In a robot's shoulder, this part takes the torque of a servo to the arm and carries the arm in a bearing. From the face of the servo's horn outward, the bearing (20 x 32 x 10, inner ring 23.8 mm outside) lies from 0.5 to 10.5 mm, and the arm's 2 mm side plate seats at 14.5 mm. The horn is 20 mm across, with a 5.9 mm pilot 1.5 mm high and four M3 threads on a 14 mm circle. The same four screws clamp plate, part and horn together. Torque reaches 2.9 N m at stall and must not rely on friction at the plate. A person may also press 100 N down on the shoulder, 42 mm out from the horn. 40 are needed a year.

Concentric faces, a bearing fit and a short length point to turning. Aluminium 6061-T6 is ample: the 100 N press bends the shaft with only 3.2 N m at its shoulder.

- The journal is 20.005 mm, a light press in the inner ring, with a 0.4 mm chamfer to start it.
- A 23.5 mm collar from 10.5 to 14.5 mm backs the inner ring. It stays inside the ring's 23.8 mm, so it cannot rub on the outer ring.
- A 6 mm through bore centres on the horn's pilot.
- Four 3.4 mm holes pass the screws and leave 1.3 mm of wall to the journal.
- Two holes on the same circle, reamed to 2.49 mm, hold 2.5 mm dowels that reach into the arm's plate. At stall each carries 2.9 / 0.014 = 207 N, so at the plate the screws only clamp. At the horn their friction carries the torque, which at a coefficient of 0.15 takes 2.9 / (4 x 0.007 x 0.15) = 690 N a screw.

The part in OpenSCAD (millimetres):

```openscad
// Lift shaft.

$fn = 96;

M3_CLEAR = 3.4;
RING_FIT = 0.005;
CHAMFER = 0.4;
HORN_H = 4.5;
HORN_CIRCLE = 14;
HORN_PILOT = 6;
CHEEK_X = 63.5;
LIFT_BEARING = [20, 32, 10, 23.8];  // 3804, two angular rows for the arm's moment: bore, outside, width, inner ring's outside
LIFT_BEARING_X = 68.5;
CRADLE_X = 82.5;
DOWEL_SEAT = 2.49;
SHAFT_SHOULDER = LIFT_BEARING_X + LIFT_BEARING[2] - CHEEK_X - HORN_H;
SHAFT_END = CRADLE_X - CHEEK_X - HORN_H;
SHAFT_COLLAR = 23.5;
eps = 0.01;

HORN_HOLES = [for (a = [45, 135, 225, 315]) HORN_CIRCLE / 2 * [cos(a), sin(a)]];
DOWEL_HOLES = [for (s = [1, -1]) [0, s * HORN_CIRCLE / 2]];

// A hole at each place, from z0 to z1, open at both ends
module bore(places, d, z0, z1) {
    for (p = places)
        translate([p[0], p[1], z0 - eps])
            cylinder(d = d, h = z1 - z0 + 2 * eps);
}

// A solid of revolution about z, from its (radius, z) profile
module turned(profile) {
    rotate_extrude()
        polygon(profile);
}

module shaft() {
    seat = (LIFT_BEARING[0] + RING_FIT) / 2;
    big = SHAFT_COLLAR / 2;
    c = CHAMFER;
    end = SHAFT_END;

    difference() {
        turned([
            [HORN_PILOT / 2, 0],
            [seat - c, 0],
            [seat, c],
            [seat, SHAFT_SHOULDER],
            [big, SHAFT_SHOULDER],
            [big, end - c],
            [big - c, end],
            [HORN_PILOT / 2, end]
        ]);
        bore(HORN_HOLES, M3_CLEAR, 0, end);
        bore(DOWEL_HOLES, DOWEL_SEAT, 0, end);
    }
}

shaft();
```
